Four of these stand under a 17 kg bench mixer that carries a rack of up to 4 kg, and must keep it from creeping on a smooth bench wiped with water and 70% ethanol. Each sits below an M6 hole tapped through the 12 mm steel base plate; measured from that hole's axis and the plate's underside, the nearest screw heads are centred 29 mm away and reach 3.6 mm down, and bolt heads elsewhere reach 5.6 mm down and must stay off the bench. With the tray empty, weight puts only about 42 N on each foot, while 230 N of unbalanced force, turning at up to 2,400 rpm well above the bench, pushes each sideways with about 58 N and lifts it in turn; 4,000 are needed a year.

Friction of 0.6 holds only 0.6 x 42 = 25 N of the 58 N on each foot, so the foot is a suction cup. Its hollow is 48 mm across at the bench, an area of 1,810 mm². The missing grip asks for 58 / 0.6 - 42 = 55 N of suction, or 0.03 MPa. Rocking adds to that, and even a full vacuum gives only about 180 N, so the hold at top speed must be tested.

NBR is moulded round an M6 hexagon bolt. The head has 1.5 mm of rubber above and below it, and its flats carry the torque when the foot is screwed in. The bolt stands 10.5 mm out, within the 12 mm plate.

The cup is 54 mm across and thins to 0.8 mm at its edge, so that it follows the bench. Its top slopes down below the nearby screw heads. At 10 mm high it leaves 4.4 mm under the lowest bolt heads, before the rubber squeezes.

CAD program (CadQuery, mm):

```python
"""Foot, on the axis of its M6 hole: the bench is at z = 0, the base plate's underside at z = FOOT_H."""

import math
import cadquery as cq

FOOT_D, FOOT_H, FOOT_NECK, FOOT_HOLLOW, FOOT_BOLT_Z, FOOT_BOLT_L = 54, 10, 20, 3, 8.5, 12  # suction cups


def foot_bolt():
    return make_hex_bolt(FOOT_BOLT_L).rotate((0, 0, 0), (1, 0, 0), 180).translate((0, 0, FOOT_BOLT_Z))


def make_hex_bolt(length):
    head = cq.Workplane("XY").polygon(6, 2 * 5 / math.cos(math.pi / 6)).extrude(4)
    shank = cq.Workplane("XY").circle(3).extrude(-length)
    return head.union(shank)


foot = (
    cq.Workplane("XZ")
    .moveTo(0, FOOT_HOLLOW)
    .lineTo(0, FOOT_H)
    .lineTo(FOOT_NECK / 2, FOOT_H)
    .lineTo(FOOT_NECK / 2 + 1, FOOT_H - 3)
    .radiusArc((FOOT_D / 2, 0.8), FOOT_D)
    .lineTo(FOOT_D / 2, 0)
    .lineTo(FOOT_D / 2 - 3, 0)
    .lineTo(FOOT_NECK / 2 - 2, FOOT_HOLLOW)
    .close()
    .revolve(360, (0, 0, 0), (0, 1, 0))
    .cut(foot_bolt())
)

result = foot
```
